An air-cooled fuel cell sits above a fan, and all the air that the fan draws must come through the cells. Design the duct between them. There are two in each aircraft, so 100 a year.

Heights count from the top of the metal tray, positions from the fan's axis. The cell block's underside is 170 x 236 mm and lies 23 mm up. A foam gasket seals against its outer 10 mm; it is 6 mm thick when free and should be pressed to 4.2 mm.

The tray has a 134 mm opening. The fan hangs below on four M4 screws at ±62.25 mm both ways, put in from above; at 3 g it pulls with 17 N. Rubber mounts of 15 mm diameter stand at ±80 across and ±126 along.

The air is warm and damp.

The gasket fixes the height: 23 less 4.2 leaves 18.8 mm. The plan follows the cell block at 170 x 236 mm and clears the rubber mounts by 0.5 mm.

The gasket needs a flat 10 mm land, but the side wall need only be 1.6 mm. I therefore turn the top inward as a 1.6 mm rim round an opening of 150 x 216 mm. The space under that rim is an undercut, which powder printing in PA12 makes without a tool. PA12 also stands the damp air.

Below the rim the box is hollow up to its side walls. The floor is 3 mm thick, since the fan's screws bear on it, and has the tray's 134 mm opening. Four 4.5 mm holes take the screws, which can be reached through the top opening before the cells go on.

The part in FreeCAD (millimetres):

```python
"""Plenum."""

import FreeCAD as App
import Part
from FreeCAD import Vector

CLEAR = {3: 3.4, 4: 4.5, 5: 5.5, 6: 6.6, 8: 9}  # clearance holes, ISO 273 medium
PRINT_WALL = 1.6
STACK_Z = 10
PACK = (170, 236, 64)
GASKET_T, GASKET_W, GASKET_SQUEEZE, PLENUM_FLOOR = 6, 10, 1.8, 3
FAN_BORE = 134
FAN_PITCH = 124.5
TRAY_Z = -45


def both(x, y):
    return [(x, y), (-x, y)]


def corners(x, y):
    return both(x, y) + both(x, -y)


def rounded_box(length, width, height, radius, z=0):
    box = Part.makeBox(length, width, height, Vector(-length / 2, -width / 2, z))
    upright = [e for e in box.Edges if e.BoundBox.ZLength > height / 2]
    return box.makeFillet(radius, upright)


PLENUM_H = STACK_Z - PACK[2] / 2 - TRAY_Z - GASKET_T + GASKET_SQUEEZE

plenum = rounded_box(PACK[0], PACK[1], PLENUM_H, 4)
plenum = plenum.cut(
    rounded_box(
        PACK[0] - 2 * PRINT_WALL,
        PACK[1] - 2 * PRINT_WALL,
        PLENUM_H - PLENUM_FLOOR - PRINT_WALL,
        3,
        PLENUM_FLOOR,
    )
)
plenum = plenum.cut(
    rounded_box(
        PACK[0] - 2 * GASKET_W,
        PACK[1] - 2 * GASKET_W,
        PRINT_WALL,
        3,
        PLENUM_H - PRINT_WALL,
    )
)
plenum = plenum.cut(Part.makeCylinder(FAN_BORE / 2, PLENUM_H + 2, Vector(0, 0, -1)))
for x, y in corners(FAN_PITCH / 2, FAN_PITCH / 2):
    plenum = plenum.cut(Part.makeCylinder(CLEAR[4] / 2, PLENUM_H + 2, Vector(x, y, -1)))

result = plenum.removeSplitter()
Part.show(result)
```
